Two of these carry the back of a 1U rack shelf, one on each side, so 8,000 are needed a year. Each lies on the outside of a shelf wall and is clamped there by two M6 nuts with 8 mm square necks and 16 mm flanges, on a line 20 mm above the shelf's lower edge, usually 261 and 336 mm behind its front face; for near posts the second sits at 311 mm. It reaches back to a rear post whose forward face may lie anywhere from 341.5 to 431.5 mm behind that same front face, and is fixed by one M6 screw 13.05 mm outward from the wall and 21.83 mm above the lower edge. The loaded shelf, its own 1.8 kg included, presses it down with 42 N at the nearest post and 33 N at the farthest. Ahead of the post, strip and nuts together have 5.5 mm outside the wall. The air is dry and indoor.

The post distance varies continuously, so the part is a flat arm with one long slot, 164 x 8.2 mm, in which the square necks slide without turning. An ear folded outward meets the post.

The arm is 20 mm high, leaving 5.9 mm of metal above and below the slot and 2 mm beyond each flange edge. With the nuts at 261 and 336 mm the slot reaches 432 mm; other nut positions could take it to 482. If the same 33 N acts there, the two bands see about 108 MPa. In 1.5 mm strip it would be 144, over the 120 I allow for DC01, so I use 2 mm.

The 10 mm square post hole leaves the screw 2 mm of play each way sideways, and its top edge settles on the screw after 0.17 mm. Everything is symmetric about the arm's long axis, so one part turned over serves both sides. It comes from a progressive die, then is tumbled and zinc plated after bending.

The model, in CadQuery:

```python
"""Rear support. The face on the wall is x = 0, the ear's rear face y = 0."""

import cadquery as cq

PANEL_W = 482.6
RACK_PITCH_X = 465.1
BODY_W = 439
SIDE = BODY_W / 2
NECK = 8
NECK_R = 1
SUPPORT_T = 2  # strip thickness and inside bend radius
SUPPORT_L, SUPPORT_H, SUPPORT_R = 180, 20, 2
SUPPORT_EAR = PANEL_W / 2 - SIDE
SLOT_L, SLOT_W = 164, NECK + 0.2  # one long slot in place of a row, so that every post distance is met
SLOT_FRONT = 5 - SUPPORT_L
POST_HOLE_X = RACK_PITCH_X / 2 - SIDE
POST_HOLE, POST_HOLE_R = 10, 3  # its top edge rests on an M6 screw in the unit's middle hole (EIA-310)


def angle_section(leg_x, leg_y, t):
    """A right-angle bend with an inside radius of t; its outside corner is the origin."""
    return (
        cq.Sketch()
        .polygon([(0, 0), (leg_x, 0), (leg_x, t), (t, t), (t, leg_y), (0, leg_y), (0, 0)])
        .vertices(cq.selectors.NearestToPointSelector((t, t, 0)))
        .fillet(t)
        .reset()
        .vertices(cq.selectors.NearestToPointSelector((0, 0, 0)))
        .fillet(2 * t)
        .reset()
    )


support = (
    cq.Workplane(cq.Plane(origin=(0, 0, 0), xDir=(1, 0, 0), normal=(0, 0, -1)))
    .placeSketch(angle_section(SUPPORT_EAR, SUPPORT_L, SUPPORT_T))
    .extrude(SUPPORT_H / 2, both=True)
)
support = support.edges("|Y").edges(">X").fillet(SUPPORT_R)
support = support.edges("|X").edges("<Y").fillet(SUPPORT_R)

slot = (
    cq.Workplane("YZ")
    .center(SLOT_FRONT + SLOT_L / 2, 0)
    .rect(SLOT_L, SLOT_W)
    .extrude(SUPPORT_T)
    .edges("|X")
    .fillet(NECK_R)
)
post_hole = (
    cq.Workplane("XZ")
    .center(POST_HOLE_X, 0)
    .rect(POST_HOLE, POST_HOLE)
    .extrude(SUPPORT_T)
    .edges("|Y")
    .fillet(POST_HOLE_R)
)

result = support.cut(slot).cut(post_hole)
```
